- Front half of a toy robot's head, with the front half of the neck on which it turns ±30°.
- Datum: foot of the neck on the seam; x left, y up, z forward.
- Rear half, at z = 0: half width about 19 mm at the jaw, y = 7.5, and 21 from y = 24 to 30, then domed to the crown at 49. Screws 2.2 × 8 come from behind at (0, 12.2) and (4, 42), through cups 4.6 wide and 1.2 deep.
- Torso collar, which closes round the neck in two halves: 18.3 mm bore, wall from y = 2.8 to 4.6 at the seam. Both faces of the wall fall by 3° away from the seam.
- Click spring at y = −10: its ridge reaches to 9 mm from the neck's axis and gives about 9 N when lifted 1 mm.
- Visor: 32 mm wide, y 21.2 to 32, flange at z = 11 to 12.2. The flange is 21.4 mm wide, y 14.6 to 39, with 4.6 mm holes for the posts of the visor's board. Its board is screwed down at z = 11, at (−7, 35.5) and (7, 17.8).
- Ear caps: 7 mm necks at y = 25, x = ±21.4.
- Four wires rise through the neck.
- 100,000 a year.

Shell, bearing and click teeth can be one ABS moulding, 1.8 mm thick, that leaves its mould straight forward.

The neck is half of an 18 mm tube, hollow for the wires. A flange of 11.5 mm radius below the collar and a shoulder above it trap the collar's wall, so the head is held as soon as the collar is closed. At the seam there is 0.3 mm of play above the wall and 0.4 mm below it. At the front of the flange's rim the wall has fallen by 0.60 mm and the flange by only 0.14, so as drawn they overlap there by 0.06 mm. The head therefore rides a little lower, on its shoulder, and has 0.3 − 0.06 = 0.24 mm of play in all.

At y = −10 the neck carries teeth of 10 mm radius, 0.85 mm deep and 15° apart. They lift the spring by 1 mm. Only the front 45° each way is toothed, enough for ±30° of turn.

Two 4.4 mm posts take the rear half's screws and end in 1.2 mm spigots that enter its cups. Two more end at z = 11 for the visor's board. Ribs at z = 12.2 hold the visor's flange against that board, so the visor needs no cement.

Outside, a faceted mask and a brow raised by 1.8 mm frame the visor's window. A solid brow would be 3.6 mm thick with the shell behind it, twice the shell's own wall, and its face would sink as it cools. So the brow is cored 1.8 mm deep from behind, with at least 1.1 mm left at its edges. It stays thick where the posts at (−7, 35.5) and (4, 42) run up into it, and can still sink a little there.

CAD program (CadQuery, mm):

```python
"""Helmet front."""

import math
import cadquery as cq

WALL = 1.8
DRAFT = 1.5  # outer faces
SHUT_DRAFT = 3  # faces with an opening, where cavity and core shut on each other
RIB, RIB_DRAFT = 1.1, 0.7
FIT = 0.1  # a side, between mouldings that locate each other
FLATTEST = 5  # armour facets meet at this angle or more
TALL = 60  # clears the deepest shell
POST_D, PILOT_D, PILOT_DEPTH, SPIGOT = 4.4, 1.7, 7.3, 1.2
TOOTH_DEPTH = 0.85
NECK_TEETH, NECK_WHEEL, NECK_WHEEL_Y = 24, 10, -10


def sin(degrees):
    return math.sin(math.radians(degrees))


def cos(degrees):
    return math.cos(math.radians(degrees))


def tan(degrees):
    return math.tan(math.radians(degrees))


def dot(a, b):
    return a[0] * b[0] + a[1] * b[1] + a[2] * b[2]


def cross(a, b):
    return a[1] * b[2] - a[2] * b[1], a[2] * b[0] - a[0] * b[2], a[0] * b[1] - a[1] * b[0]


def minus(a, b):
    return tuple(p - q for p, q in zip(a, b))


def flipped(points):
    return [(-p[0], *p[1:]) for p in reversed(points)]


def both(points):
    """The points and their mirror images across X = 0, in order round an outline."""
    return list(points) + [p for p in flipped(points) if p[0]]


def oblong(x0, x1, y0, y1):
    return [(x0, y0), (x1, y0), (x1, y1), (x0, y1)]


def polar(radius, angle):
    return radius * cos(angle), radius * sin(angle)


def normal(a, b):
    """The unit vector to the right of the way from a to b."""
    return (b[1] - a[1]) / math.dist(a, b), (a[0] - b[0]) / math.dist(a, b)


def grown(outline, by):
    """The outline moved outwards, with mitred corners."""
    if sum(a[0] * b[1] - a[1] * b[0] for a, b in zip(outline, outline[1:] + outline[:1])) < 0:
        outline = outline[::-1]
    line = []
    for a, p, b in zip(outline[-1:] + outline[:-1], outline, outline[1:] + outline[:1]):
        (ux, uy), (vx, vy) = normal(a, p), normal(p, b)
        reach = by / (1 + ux * vx + uy * vy)
        line.append((p[0] + (ux + vx) * reach, p[1] + (uy + vy) * reach))
    return line


def stroke(a, b, width):
    """The outline of a panel line from a to b."""
    x, y = (v * width / 2 for v in normal(a, b))
    return [(a[0] + x, a[1] + y), (b[0] + x, b[1] + y), (b[0] - x, b[1] - y), (a[0] - x, a[1] - y)]


def solid_of(polygons):
    faces = [cq.Face.makeFromWires(cq.Wire.makePolygon([cq.Vector(*p) for p in polygon], close=True)) for polygon in polygons]
    return cq.Workplane(obj=cq.Solid.makeSolid(cq.Shell.makeShell(faces)).fix())


def pad(outline, start, end, draft=0.0):
    """The outline extruded from Z = start to Z = end; draft narrows it on the way, and a negative one widens it."""
    near = [(*p, start) for p in grown(outline, 0)]
    far = [(*p, end) for p in grown(outline, -abs(end - start) * tan(draft))]
    return solid_of([near, far, *([near[k - 1], near[k], far[k], far[k - 1]] for k in range(len(near)))])


def turned(profile, at):
    """The profile (radius, Z) revolved about the upright through at."""
    return cq.Workplane("XZ", origin=(*at, 0)).polyline(profile).close().revolve(360, (0, 0, 0), (0, 1, 0))


def barrel(profile, draft=RIB_DRAFT):
    """The upper half of the profile (Y, radius) revolved about Y, its ends drafted."""
    (first, r0), (last, r1) = profile
    return (
        cq.Workplane("XY")
        .polyline([(0, first - 0.1), (-r0, first - 0.1), (-r1, last + 0.1), (0, last + 0.1)])
        .close()
        .revolve(180, (0, 0, 0), (0, 1, 0))
        .intersect(pad(oblong(-30, 30, first, last), 0, 30, draft))
    )


def facet_planes(corners, draft):
    """The planes of the armour that is stretched over these corners, with a drafted skirt down to the seam."""
    found, lean = [], sin(draft)
    for i, a in enumerate(corners):
        for j, b in enumerate(corners[i + 1:], i + 1):
            for c in corners[j + 1:]:
                n = cross(minus(b, a), minus(c, a))
                size = math.hypot(*n)
                if size > 1 and abs(n[2]) > lean * size:
                    found.append((size, tuple(v / math.copysign(size, n[2]) for v in n), a))
            dx, dy, dz = minus(b, a)
            run = math.hypot(dx, dy)
            if run > abs(dz) / 4:
                for way in (1, -1):
                    angle = math.atan2(dy, dx) + way * math.acos(-tan(draft) * dz / run)
                    found.append((run * 10, (cos(draft) * math.cos(angle), cos(draft) * math.sin(angle), lean), a))
    outer = [(size, n) for size, n, a in found if all(dot(n, p) < dot(n, a) + 1e-6 for p in corners)]
    normals = []
    for size, n in sorted(outer, reverse=True):
        if abs(n[0]) < sin(FLATTEST / 2):
            n = (0, n[1] / math.hypot(*n[1:]), n[2] / math.hypot(*n[1:]))
        if all(dot(n, m) < cos(FLATTEST) for m in normals):
            normals += [n, (-n[0], *n[1:])] if n[0] else [n]
    return [(n, max(dot(n, p) for p in corners)) for n in normals]


def faceted(corners, wall=0.0):
    """A faceted body over the corners (X, Y, Z). With wall: the room inside it."""
    planes = [(n, d - wall) for n, d in facet_planes(corners, DRAFT)] + [((0, 0, -1), 1 if wall else 0)]
    polygons = []
    for n, d in planes:
        sheet = cq.Plane(origin=tuple(v * d for v in n), normal=n)
        polygon = [sheet.toWorldCoords(p).toTuple() for p in oblong(-400, 400, -400, 400)]
        for m, e in planes:
            if m is not n:
                gaps, kept = [dot(m, p) - e for p in polygon], []
                for k, p in enumerate(polygon):
                    if gaps[k - 1] * gaps[k] < 0:
                        kept.append(tuple(u + (v - u) * gaps[k - 1] / (gaps[k - 1] - gaps[k]) for u, v in zip(polygon[k - 1], p)))
                    if gaps[k] <= 0:
                        kept.append(p)
                polygon = [p for k, p in enumerate(kept) if math.dist(p, kept[k - 1]) > 1e-6]
        if len(polygon) > 2:
            polygons.append(polygon)
    return solid_of(polygons)


def arch(y, x0, x1, high, full, foot, slope):
    """The section at Y = y: x0 to x1 wide on the seam. full: 2 is an ellipse, 6 nearly square."""
    half, rise = (x1 - x0) / 2, high - foot
    lean = min(slope * rise, 0.6 * half)
    turns = [(k * math.pi / 400, math.sin(k * math.pi / 400) ** (2 / full) if 0 < k < 400 else 0) for k in range(401)]
    fine = [
        (x0 + half + (half - lean * r) * math.copysign(abs(math.cos(t)) ** (2 / full), math.cos(t)), y, foot + rise * r) for t, r in turns
    ]
    run = [0]
    for a, b in zip(fine, fine[1:]):
        run.append(run[-1] + math.dist(a, b))
    points = [fine[0]]
    for k in range(1, 12):
        s = run[-1] * k / 12
        i = sum(r <= s for r in run) - 1
        points.append(tuple(u + (v - u) * (s - run[i]) / (run[i + 1] - run[i]) for u, v in zip(fine[i], fine[i + 1])))
    points.append(fine[-1])
    ways = [cq.Vector(-lean, 0, way * rise).normalized() * (run[-1] / 12) for way in (1, -1)]
    curve = cq.Edge.makeSpline([cq.Vector(*p) for p in points], tangents=ways, parameters=list(range(13)), scale=False)
    return cq.Wire.assembleEdges([curve, cq.Edge.makeLine(cq.Vector(*fine[-1]), cq.Vector(*fine[0]))])


def swelling(rows, crown, wall=0.0):
    """A smooth body lofted through rows (Y, X from, X to, height, fullness), its last crown millimetres domed. With wall: the room inside it."""
    if wall:
        near = [(rows[max(k - 1, 0)], rows[min(k + 1, len(rows) - 1)]) for k in range(len(rows))]
        rows = [
            (r[0], *(r[i] + way * wall * math.hypot(1, (b[i] - a[i]) / (b[0] - a[0])) for i, way in ((1, 1), (2, -1), (3, -1))), r[4])
            for r, (a, b) in zip(rows, near)
        ]
        rows = [(rows[0][0] + wall, *rows[0][1:]), *rows[1:-1], (rows[-1][0] - wall, *rows[-1][1:])]
    y, x0, x1, high, full = rows[-1]
    shares = (1, 0.99, 0.97, 0.93, 0.87, 0.8, 0.7, 0.6, 0.5, 0.4, 0.3, 0.2, 0.1)
    rows = rows[:-1] + [
        (y - (crown - wall) * (1 - math.sqrt(1 - f * f)), (x0 + x1 - (x1 - x0) * f) / 2, (x0 + x1 + (x1 - x0) * f) / 2, high * f, full)
        for f in shares
    ]
    steps = [math.hypot(b[0] - a[0], max(abs(v - u) for u, v in zip(a[1:4], b[1:4]))) for a, b in zip(rows, rows[1:])]
    rates = [[(v - u) / h for u, v in zip(a, b)] for a, b, h in zip(rows, rows[1:], steps)]
    slopes = [rates[0], *([2 * p * q / (p + q) if p * q > 0 else 0 for p, q in zip(a, b)] for a, b in zip(rates, rates[1:])), rates[-1]]
    count, even = 18, []
    for i in range(count):
        s, k = i * sum(steps) / (count - 1), 0
        while k < len(steps) - 1 and s > steps[k]:
            s, k = s - steps[k], k + 1
        t, h = s / steps[k], steps[k]
        even.append(
            [
                (1 + 2 * t) * (1 - t) ** 2 * a + t * (1 - t) ** 2 * h * p + t * t * (3 - 2 * t) * b + t * t * (t - 1) * h * q
                for a, b, p, q in zip(rows[k], rows[k + 1], slopes[k], slopes[k + 1])
            ]
        )
    near = [(even[max(k - 1, 0)], even[min(k + 1, count - 1)]) for k in range(count)]
    steep = [min(math.hypot(1, max(abs(b[1] - a[1]), abs(b[2] - a[2])) / (b[0] - a[0])), 4) for a, b in near]
    sections = [arch(*r, -1 if wall else 0, tan(DRAFT) * s) for r, s in zip(even, steep)]
    return cq.Workplane(obj=cq.Solid.makeLoft(sections))


def star(count, root, tip):
    """Detent teeth, with a notch at the top."""
    return [polar(tip if k % 2 else root, 90 + 180 * k / count) for k in range(2 * count)]


def post(at, foot=0.0):
    return turned([(0, foot), (POST_D / 2, foot), (POST_D / 2 + (TALL - foot) * tan(RIB_DRAFT), TALL), (0, TALL)], at)


def pilot_hole(at, foot):
    return turned(
        [
            (0, foot - 1), (PILOT_D / 2 + 0.3, foot - 1), (PILOT_D / 2 + 0.3, foot), (PILOT_D / 2 + 0.03, foot + 0.3),
            (PILOT_D / 2 + 0.03 - PILOT_DEPTH * tan(RIB_DRAFT), foot + PILOT_DEPTH), (0, foot + PILOT_DEPTH),
        ],
        at,
    )


def spigot(at):
    """The tip of a screw post, which locates the other half."""
    return turned([(0, -SPIGOT), (POST_D / 2 - 0.3, -SPIGOT), (POST_D / 2, 0.3 - SPIGOT), (POST_D / 2, 0), (0, 0)], at)


NECK_D = 18
HELMET = [(3, -18.3, 18.3, 17, 2.6), (14, -20.3, 20.3, 20, 2.6), (24, -21, 21, 23, 2.6), (49, -21, 21, 24, 2.5)]
CROWN, JAW = 19, 7.5
MASK = both([(18.5, 20.5, 8), (17.5, 7.2, 8), (15.5, 20.5, 18), (10, 6.5, 24), (9, 20.5, 25), (0, 20.5, 28), (0, 6.5, 29.5), (15, 7, 17)])
VISOR = both([(0, 22.8), (3, 22.8), (4, 21.2), (14.5, 21.2), (16, 29), (9, 31.5), (0, 32)])
BROW = both([(0, 32.4), (9, 31.9), (16.4, 29.4), (18, 28), (17.5, 32.5), (10, 35.5), (4.5, 36), (4, 46)])
BROW_HIGH, BROW_WING = 1.8, [(9.2, 33), (16.4, 30.6), (16.4, 31.7), (9.7, 34.4)]
BROW_CORES = [  # they leave 1.1 at the brow's edges, and stop on either side of the visor board's post
    [(-4.6, 33.4), (0, 33.5), *BROW_WING, (3.4, 35), (2.9, 44.9), (-2.9, 44.9), (-3.4, 34.7), (-4.6, 34.7)], flipped(BROW_WING),
]
EAR_Y = 25
EAR_SEAT = 21.4
EAR_NECK = 7
NECK, NECK_FLANGE = [(4.9, 16.3), (10, 16.8)], [(0.4, 11.5), (2.4, 11.5)]  # Y, radius
HELMET_SCREWS = [(0, 12.2), (4, 42)]
VISOR_Z, VISOR_FLANGE, VISOR_SCREWS = 11, 1.2, [(-7, 35.5), (7, 17.8)]


def helmet_body(wall=0.0):
    outline = grown(oblong(-30, 30, JAW, 60), -wall)
    return swelling(HELMET, CROWN, wall).intersect(pad(outline, -1 if wall else 0, TALL, DRAFT))


# dome, with its raised brow and two panel lines
dome = helmet_body()
brow = cq.Workplane("XY").polyline(BROW).close().extrude(TALL).intersect(dome.translate((0, 0, BROW_HIGH)))
line = stroke((10.5, 37), (9, 44), 1)
lines = (
    cq.Workplane("XY")
    .polyline(line).close()
    .polyline(flipped(line)).close()
    .extrude(TALL)
    .cut(dome.translate((0, 0, -0.6)))
)
skin = dome.union(brow).cut(lines)

# mask, with its raised nose panel and cheek slots
mask = faceted(MASK)
panel = (
    cq.Workplane("XY")
    .polyline(both([(4, 7.5), (6.5, 12), (4, 16)])).close()
    .extrude(TALL)
    .intersect(mask.translate((0, 0, 1.3)))
)
slots = (
    cq.Workplane("XY")
    .pushPoints([(x, y + 0.5) for x in (-12.75, 12.75) for y in (10, 12.5, 15, 17.5)])
    .rect(3.5, 1)
    .extrude(TALL)
    .cut(mask.translate((0, 0, -0.6)))
)
skin = skin.union(mask).union(panel).cut(slots)

# neck and ears
sector = [p for p in star(NECK_TEETH, NECK_WHEEL - TOOTH_DEPTH, NECK_WHEEL) if p[1] > NECK_WHEEL * cos(50)]
teeth = (
    cq.Workplane("XZ", origin=(0, NECK_WHEEL_Y, 0))
    .polyline(sorted(sector) + [(5, 3), (-5, 3)]).close()
    .extrude(2.5, both=True)
)
ear = barrel([(18, 7.5), (EAR_SEAT, 7.5)]).rotate((0, 0, 0), (0, 0, 1), -90).translate((0, EAR_Y, 0))
skin = skin.union(teeth).union(
    cq.Workplane("XY")
    .add(barrel(NECK))
    .add(barrel([(NECK_WHEEL_Y - 3.5, NECK_D / 2), (6, NECK_D / 2)], SHUT_DRAFT))
    .add(barrel(NECK_FLANGE))
    .add(ear)
    .add(ear.mirror("YZ"))
)

# the room inside, with the screw posts and their ribs left standing
inside = helmet_body(WALL)
more = (
    cq.Workplane("XY")
    .add(barrel([(NECK[0][0] + WALL, 14.3), (12, 14.6)]))
    .add(cq.Workplane("XZ", origin=(0, -20, 0)).circle(NECK_D / 2 - WALL).extrude(-28))
)
raised = inside.translate((0, 0, BROW_HIGH))  # the room follows the brow, whose face is then as thick as the shell
for outline in BROW_CORES:
    more.add(raised.intersect(pad(outline, 8, 30, RIB_DRAFT)))
more.add(faceted(MASK, WALL))

standing = cq.Workplane("XY")
for p in HELMET_SCREWS:
    standing.add(post(p))
for x, y in VISOR_SCREWS:
    standing.add(post((x, y), VISOR_Z))
    standing.add(pad(oblong(x - 3.4, x + 3.4, y - RIB / 2, y + RIB / 2), VISOR_Z + VISOR_FLANGE, TALL, -RIB_DRAFT))

room = inside.union(more).cut(standing)
shell = skin.cut(room)

# openings for the ears and the visor
shell = shell.cut(cq.Workplane("YZ", origin=(-25, EAR_Y, 0)).circle(EAR_NECK / 2 + FIT).extrude(50))
shell = shell.cut(pad(grown(VISOR, 0.25), VISOR_Z - 1, TALL, RIB_DRAFT))

# screws
for p in VISOR_SCREWS:
    shell = shell.cut(pilot_hole(p, VISOR_Z))
for p in HELMET_SCREWS:
    shell = shell.union(spigot(p)).cut(pilot_hole(p, -SPIGOT))

result = shell
```
